The last joint of a robot arm ends in a flat output, and the tool head has to hang from it. This part sits between them. We need 400 a year.

Datum is the joint's face; depths run toward the tool, angles are seen from the joint. The joint has a 72 mm spigot 3 mm long, twelve M4 screws on a 102 circle from 15°, entering 9 mm, and a 4 mm pin on a 100 circle at 97.5°, pressed in 5 mm. The joint's housing bears a zero mark, which stands at 165° when the joint is at mid-travel; the part needs a mark in its rim to match.

The tool flange seats at 11 mm with a 106.9 mm spigot. A soft sealing ring, 107 to 113 mm across, presses up at 13 mm. Four M3 screws on a 50 circle from 30° reach up to 5.5 mm from the datum, and a 5 mm dowel stands 8 mm up on a 97.5 circle at 30°. An 86 mm circuit board hangs below on four M3 screws, on a 77 circle from 30°, entering 5.4 mm.

Leads pass the middle in a 14 mm bundle. Peak torque is 204 N m. IP54.

Every interface here is round and shallow, so the base is a disc turned from 6061 bar on both sides, 113 mm across and 13 mm thick. Holes follow on the mill, and it is anodised.

The joint side has a 72 mm bore, 4 mm deep, for the spigot. The tool side has a 107 mm recess, 2 mm deep, which centres the flange and leaves a flat rim for the seal. Between the two, 7 mm of metal remains for the M3 threads, of which the screws use 5.5.

The M4 threads run right through 11 mm. They come out inside the recess, behind the seal. The board's threads are blind, 6.5 mm deep.

The dowel carries the torque: 204 / 0.04875 = 4.2 kN, or about 105 MPa over 8 mm of a 5 mm hole. It falls midway between two M4 screws. A 40 mm hole in the middle passes the leads with room to spare.

The part in CadQuery (millimetres):

```python
"""Head base."""

import math
import cadquery as cq

DRILL_POINT = 140
EDGE = 0.5  # lead-in chamfer
RIM_EDGE = 0.3
PILOT_LENGTH = 3
BOLTS, FIRST_BOLT = 12, 15  # on every face that carries a link
DOWEL_ANGLE = 97.5
MARK_D, MARK_DEPTH, MARK_LENGTH = 3, 0.7, 2.5  # zero marks at the seams
PILOT = 72
DOWEL_D, DOWEL_CIRCLE, DOWEL_DEPTH = 4, 100, 5
GEAR_CIRCLE, GEAR_SCREW = 102, 4
HEAD_D = 113
HEAD_BASE_T = 13
LIGHT_BORE = 107
HEAD_RECESS = 2
HEAD_BASE_BORE = 40
HEAD_TURN = -15  # the flange's holes against the gear bolts
HEAD_SCREW = 3
HEAD_CIRCLE, HEAD_DOWEL_ANGLE, HEAD_DOWEL = 97.5, 45, 5  # the dowel takes J6's torque
TOOL_CIRCLE = 50
TOOL_HOLES, FIRST_TOOL_DOWEL = 4, 45
TOOL_BOARD_CIRCLE = 77
TOOL_BOARD_SCREW, TOOL_BOARD_CORE = 3, 2.5
TOOL_BOARD_THREAD, TOOL_BOARD_DRILLED = 6.5, 7.5
HEAD_JOINT_Z = HEAD_RECESS - HEAD_BASE_T


def polar(radius, angle):
    return radius * math.cos(math.radians(angle)), radius * math.sin(math.radians(angle))


def pilot_drill(d, depth):
    """The drill that goes before the tap or reamer, with its point below the full depth."""
    point = d / 2 / math.tan(math.radians(DRILL_POINT / 2))
    return (
        cq.Workplane("XZ")
        .polyline([(0, 0), (d / 2, 0), (d / 2, -depth), (0, -depth - point)])
        .close()
        .revolve(360, (0, 0), (0, 1))
        .val()
    )


bore, recess, rim, pilot = HEAD_BASE_BORE / 2, LIGHT_BORE / 2, HEAD_D / 2, PILOT / 2
floor, seat = HEAD_JOINT_Z, -PILOT_LENGTH - 1

outline = [
    (bore, floor + EDGE),
    (bore + EDGE, floor),
    (recess, floor),
    (recess, -HEAD_BASE_T + EDGE),
    (recess + EDGE, -HEAD_BASE_T),
    (rim - RIM_EDGE, -HEAD_BASE_T),
    (rim, -HEAD_BASE_T + RIM_EDGE),
    (rim, -RIM_EDGE),
    (rim - RIM_EDGE, 0),
    (pilot + EDGE, 0),
    (pilot, -EDGE),
    (pilot, seat),
    (bore + EDGE, seat),
    (bore, seat - EDGE),
]
piece = cq.Workplane("XZ").polyline(outline).close().revolve(360, (0, 0), (0, 1))

# gear bolt threads
piece = (
    piece.copyWorkplane(cq.Workplane("XY"))
    .polarArray(GEAR_CIRCLE / 2, FIRST_BOLT, 360, BOLTS)
    .hole(GEAR_SCREW)
)

# dowel hole
dowel_spot = [polar(DOWEL_CIRCLE / 2, DOWEL_ANGLE)]
dowel_drill = pilot_drill(DOWEL_D - 0.2, DOWEL_DEPTH + 0.55)
piece = (
    piece.pushPoints(dowel_spot)
    .cskHole(DOWEL_D, DOWEL_D + 0.6, 90, DOWEL_DEPTH)
    .pushPoints(dowel_spot)
    .cutEach(lambda loc: dowel_drill.moved(loc), True)
)

# head dowel hole
piece = piece.pushPoints([polar(HEAD_CIRCLE / 2, HEAD_DOWEL_ANGLE + HEAD_TURN)]).cskHole(
    HEAD_DOWEL, HEAD_DOWEL + 0.6, 90
)

# head screw threads
piece = piece.polarArray(
    TOOL_CIRCLE / 2, FIRST_TOOL_DOWEL + HEAD_TURN, 360, TOOL_HOLES
).hole(HEAD_SCREW)

# zero mark
piece = (
    piece.pushPoints([polar((HEAD_D + MARK_D) / 2 - MARK_DEPTH, 180 + HEAD_TURN)])
    .circle(MARK_D / 2)
    .cutBlind(-MARK_LENGTH)
)

# board screw threads
underside = cq.Plane(origin=(0, 0, HEAD_JOINT_Z), xDir=(1, 0, 0), normal=(0, 0, -1))
board_spots = [
    polar(TOOL_BOARD_CIRCLE / 2, -(FIRST_TOOL_DOWEL + HEAD_TURN) + 360 * k / TOOL_HOLES)
    for k in range(TOOL_HOLES)
]
board_drill = pilot_drill(TOOL_BOARD_CORE, TOOL_BOARD_DRILLED)
piece = (
    piece.copyWorkplane(cq.Workplane(underside))
    .pushPoints(board_spots)
    .hole(TOOL_BOARD_SCREW, TOOL_BOARD_THREAD)
    .pushPoints(board_spots)
    .cutEach(lambda loc: board_drill.moved(loc), True)
)

result = piece
```
